Job: hang a ladle's lid disc from its lifting arms, so that a burnt disc can be changed on site.

The disc is 690 mm across, with a 5 mm steel plate on top, and weighs about 20 kg complete. Datum: the centre of its top face. The arms end in a 12 mm cross plate whose rear face stands upright through the datum. It has three M10 threads, 71 mm above the disc, at −56, 0 and +56 across. Its lower edge is 8 mm above the disc.

The lid swings up by 75° for each pour, so the disc's weight then pulls nearly square to that cross plate. Expect heat from iron at 1,450 °C below. Quantity: 12 a year.

With the lid shut, the disc simply hangs. Swung up by 75°, its weight bends the joint: 20 × 9.81 × sin 75° = 190 N, about 74 mm from the screws, or 14 N m.

An upright 8 mm S235 plate is enough. Across the three 11 mm holes it has about 124 mm of width left, so 14,000 / (124 × 8² / 6) = 11 MPa. The low stress leaves room for the heat.

The plate is welded to the disc along a 176 mm foot and narrows to 152 at the top, 88 mm up. The wide foot spreads the pull over the thin disc. The upper corners are R12.

Three M10 screws go through it into the cross plate, so a burnt disc comes off with its lug and a new one goes on without welding on the vehicle. The part is one flat laser cut with no machining.

CAD program (build123d, mm):

```python
"""Lid lug, drawn flat: x runs across and y up from the vehicle's floor, so the datum on the disc's top face is at (0, 1589). The face z = 0 lies against the cross plate."""

from build123d import *

CLEAR = {3: 3.4, 4: 4.5, 5: 5.5, 6: 6.6, 8: 9, 10: 11, 12: 13.5, 16: 17.5, 20: 22, 24: 26}
LID_Z = 1584
LID_LAYERS = (5, 10, 3)
LID_SCREWS = [(u, 1660) for u in (-56, 0, 56)]


def both(half):
    """A symmetric outline from its right half."""
    return half + [(-p[0], *p[1:]) for p in reversed(half)]


def outline(*corners, mode=Mode.ADD):
    """A polygon in the open sketch; a third number rounds that corner."""
    with BuildSketch() as shape:
        Polygon(*[c[:2] for c in corners], align=None)
        for c in corners:
            if len(c) > 2:
                fillet(shape.vertices().sort_by_distance((*c[:2], 0))[0], c[2])
    add(shape.sketch, mode=mode)


def holes(d, points, mode=Mode.SUBTRACT):
    with Locations(*points):
        Circle(d / 2, mode=mode)


with BuildPart() as part:
    with BuildSketch():
        outline(*both([(88, LID_Z + LID_LAYERS[0]), (76, LID_SCREWS[0][1] + 17, 12)]))
        holes(CLEAR[10], LID_SCREWS)
    extrude(amount=8)

result = part.part
```
